Objects gripped by a right robotic hand are pressed against its hard palm shell, which needs a soft, non-slip face that also hides two countersunk screws at y = -26, z = 114 and y = 26.5, z = 119. Here x points out of the palm from the wrist axis, y toward the index finger and z toward the fingertips. The shell's face is flat at x = 9.1 from z = 103 up, wraps round both sides about 37 mm from the axis, and swells to x = 21 at the heel. A back shell begins at x = 2.8. The thumb works in a recess from y = 14.5 outward, z = 69.5 to 101, and must stay clear. From z = 76 to 92 the shell is notched further in, to y = 11.2, for the corner of the bent thumb. The shell's top edge lies between z = 134 and 139.6. Hands carry up to 80 N and meet skin oil and household grease. The screws must remain reachable for repair. Yearly need: 150.

Oil and grease point to nitrile rubber. The pad is a sheet 1.2 mm thick that follows the shell, compression moulded to its curve so that it lies down without creases. It is bonded with a silicone that peels, since the screws sit under it.

It wraps round both sides of the hand and stops at x = 3.1, 0.3 mm short of the back shell, so the sides grip too and the back shell comes off without touching it. Its top edge follows the shell's, 0.3 mm lower. On the thumb's side the outline steps in to y = 9.5 and passes above the recess at z = 102.5, which keeps rubber out of the thumb's way.

Four wavy ribs cross the palm where the fingers close, 2.7 mm wide, 0.35 mm high and 6.4 mm apart. They resist an object sliding along the hand. The four corners at the sides are blunted, because a square corner is where peeling starts. An arc of 2.2 mm radius takes 1.0 to 1.2 mm off the side edge and 0.7 to 0.9 mm off the top or bottom edge, and leaves no angle sharper than 140°.

CAD program (FreeCAD, mm):

```python
"""Right palm pad."""

import math

import FreeCAD as App
import Part
from FreeCAD import Vector

NECK_R = 25.7
PALM_X = 9.1
HAND_ROWS = [
    (45, -25, -23, 10, -17, 21, 28, 22, 16, 22, 14, 1),
    (49, -25, -23.4, 10, -17.5, 23, 29, 22, 18, 21.6, 14, 0.62),
    (56, -24.2, -23.6, 11.5, -18, 26.6, 31.6, 22.2, 21.6, 20.6, 14, 0.1),
    (63, -24.2, -23, 18, -18, 30.4, 34, 21.6, 25.8, 20.2, 13, 0),
    (67.5, -26.6, -23.2, 24, -18.2, 32.4, 35.4, 20.8, 27.8, 19.6, 12, 0),
    (72, -30.2, -26.2, 26, -19.5, 33.6, 36.2, 20.4, 28.4, 16, 11, 0),
    (80, -31.6, -27.8, 27, -21, 34.6, 36.9, 20.6, 28.8, 11.6, 9, 0),
    (88, -32.3, -28.5, 27.6, -21.8, 35, 37.1, 20.6, 29, 9.8, 8, 0),
    (95, -32.8, -29, 28, -22.3, 35.2, 37.2, 14.8, 31.2, PALM_X, 7, 0),
    (103, -33.2, -29.4, 28.3, -22.8, 35.4, 37.2, PALM_X, 33, PALM_X, 7, 0),
    (124, -33.9, -30, 28.8, -23.4, 35.7, 37.3, PALM_X, 33.2, PALM_X, 7, 0),
    (149, -34.2, -30.4, 29, -23.8, 35.9, 37.5, PALM_X, 33.4, PALM_X, 7, 0),
]
DECK = [(-42, 134), (-20.5, 134.8), (-18, 138), (0, 138.8), (19, 139.6), (42, 139.2)]  # top edge, seen from the palm
PAD_THICKNESS, PAD_EDGE, PAD_CORNER = 1.2, 3.1, 2.2
PALM_PAD = [(-45, 67.4), (9.5, 67.4, 3), (9.5, 90, 8), (15, 102.5, 6), (45, 102.5), *[(y, z - 0.3) for y, z in DECK[::-1]]]
WAVES, WAVE_TOP, WAVE_PITCH, WAVE_WIDTH, WAVE_HEIGHT = 4, 130, 6.4, 2.7, 0.35
WAVE = [(-34, -1.8), (-22, -1.3), (-7, -2), (8, 0), (22, 2.2), (30, 1.5)]


def outline(corners, x):
    """A face across the x axis from its (y, z) corners, each sharp or rounded."""
    points, path = [Vector(x, c[0], c[1]) for c in corners], []
    for k, corner in enumerate(corners):
        at = points[k]
        if len(corner) == 2:
            path.append([at])
            continue
        back = (points[k - 1] - at).normalize()
        on = (points[(k + 1) % len(points)] - at).normalize()
        half = back.getAngle(on) / 2
        run, rise = corner[2] / math.tan(half), corner[2] / math.sin(half) - corner[2]
        path.append([at + back * run, at + (back + on).normalize() * rise, at + on * run])
    edges = []
    for part, following in zip(path, path[1:] + path[:1]):
        if len(part) == 3:
            edges.append(Part.Arc(*part).toShape())
        if (part[-1] - following[0]).Length > 1e-6:
            edges.append(Part.LineSegment(part[-1], following[0]).toShape())
    return Part.Face(Part.Wire(edges))


def even(rows, count):
    """Rows at even steps, on curves that pass through the given ones without overshoot."""
    steps = [b[0] - a[0] for a, b in zip(rows, rows[1:])]
    rates = [[(v - u) / h for u, v in zip(a, b)] for a, b, h in zip(rows, rows[1:], steps)]
    slopes = [rates[0], *([2 * p * q / (p + q) if p * q > 0 else 0 for p, q in zip(a, b)] for a, b in zip(rates, rates[1:])), rates[-1]]
    out = []
    for i in range(count):
        s, k = i * sum(steps) / (count - 1), 0
        while k < len(steps) - 1 and s > steps[k]:
            s, k = s - steps[k], k + 1
        t, h = s / steps[k], steps[k]
        out.append([(1 + 2 * t) * (1 - t) ** 2 * a + t * (1 - t) ** 2 * h * p + t * t * (3 - 2 * t) * b + t * t * (t - 1) * h * q
                    for a, b, p, q in zip(rows[k], rows[k + 1], slopes[k], slopes[k + 1])])
    return out


def hand_section(row):
    """Control points of the hand's section, from the crown round the little finger's side."""
    z, crown, corner_x, corner_y, crease_x, crease_y, half, heel_x, heel_y, palm_x, palm_r, circle = row
    corners = [(crown, 0, 11), (corner_x, -corner_y, 1.5), (crease_x, -crease_y, 2), (-7, -half, 6), (6, -half + 0.3, 3), (heel_x, -heel_y, 2.5),
               (heel_x, 7, 3), (palm_x, 14, 2.5), (palm_x, half - 0.3, palm_r), (-7, half, 6), (crease_x, crease_y, 2), (corner_x, corner_y, 1.5)]
    points = []
    for k, (x, y, blend) in enumerate(corners):
        at = Vector(x, y, z)
        before, after = (Vector(*corners[j % len(corners)][:2], z) - at for j in (k - 1, k + 1))
        points += [at + before * min(blend / before.Length, 0.62 if k == 8 else 0.34), at, at + after * min(blend / after.Length, 0.55 if k == 8 else 0.34)]
    return [p + (Vector(p.x, p.y, 0).normalize() * (NECK_R + 0.15) - Vector(p.x, p.y, 0)) * circle for p in points]


def hand_body(grow=0):
    """The hand's skin from neck to knuckle guard, grown or shrunk by a thickness."""
    net = [hand_section(row) for row in even(HAND_ROWS, 36)]
    sections = []
    for i, ring in enumerate(net):
        points = []
        for j, at in enumerate(ring):
            around = (ring[(j + 1) % len(ring)] - at).normalize() + (at - ring[j - 1]).normalize()
            up = net[min(i + 1, len(net) - 1)][j] - net[max(i - 1, 0)][j]
            out = Vector(around.y, -around.x, 0).normalize()
            points.append(at + out * (grow * math.hypot(1, up.dot(out) / up.z) * 2 / around.Length))
        curve = Part.BSplineCurve()
        knots = [float(k) for k in range(len(points) + 1)]
        curve.buildFromPolesMultsKnots(points, [1] * len(knots), knots, True, 3)
        sections.append(Part.Wire([curve.toShape()]))
    return Part.makeLoft(sections, True, False, False, 8)


def spline(points):
    curve = Part.BSplineCurve()
    curve.interpolate(points)
    return curve.toShape()


def palm_pad_blank():
    """The pad's outer face and all that lies under it."""
    x0 = PAD_EDGE + 1
    skin = hand_body(PAD_THICKNESS + WAVE_HEIGHT)
    ribs = []
    for k in range(WAVES):
        upper, lower = ([Vector(x0, y, WAVE_TOP - k * WAVE_PITCH + z + edge) for y, z in WAVE] for edge in (WAVE_WIDTH / 2, -WAVE_WIDTH / 2))
        right = (upper[-1] + lower[-1]) * 0.5 + Vector(0, WAVE_WIDTH / 2, 0)
        left = (upper[0] + lower[0]) * 0.5 - Vector(0, WAVE_WIDTH / 2, 0)
        wave = Part.Face(Part.Wire([
            spline(upper),
            Part.Arc(upper[-1], right, lower[-1]).toShape(),
            spline(lower),
            Part.Arc(lower[0], left, upper[0]).toShape(),
        ]))
        ribs.append(wave.extrude(Vector(20 - x0, 0, 0)).common(skin))
    pad = hand_body(PAD_THICKNESS).common(outline(PALM_PAD, PAD_EDGE).extrude(Vector(40 - PAD_EDGE, 0, 0)))
    return pad.fuse(ribs).removeSplitter()


def palm_pad_corners():
    """What rounding takes off the pad's four corners on the sides of the hand."""
    corners = []
    for (y, z), up in ((PALM_PAD[0], 1), (PALM_PAD[4], 1), (PALM_PAD[5], -1), (PALM_PAD[-1], -1)):
        x, z = PAD_EDGE + PAD_CORNER - 0.1, z + up * (PAD_CORNER - 0.5)
        y0, length = min(y / 2, y), abs(y) / 2
        square = Part.makeBox(x, length, 2 * PAD_CORNER, Vector(0, y0, min(z, z - up * 2 * PAD_CORNER)))
        corners.append(square.cut(Part.makeCylinder(PAD_CORNER, length, Vector(x, y0, z), Vector(0, 1, 0))))
    return corners


def make_palm_pad():
    pad = palm_pad_blank().cut(hand_body())
    for corner in palm_pad_corners():
        pad = pad.cut(corner)
    return pad


result = make_palm_pad()
Part.show(result)
```
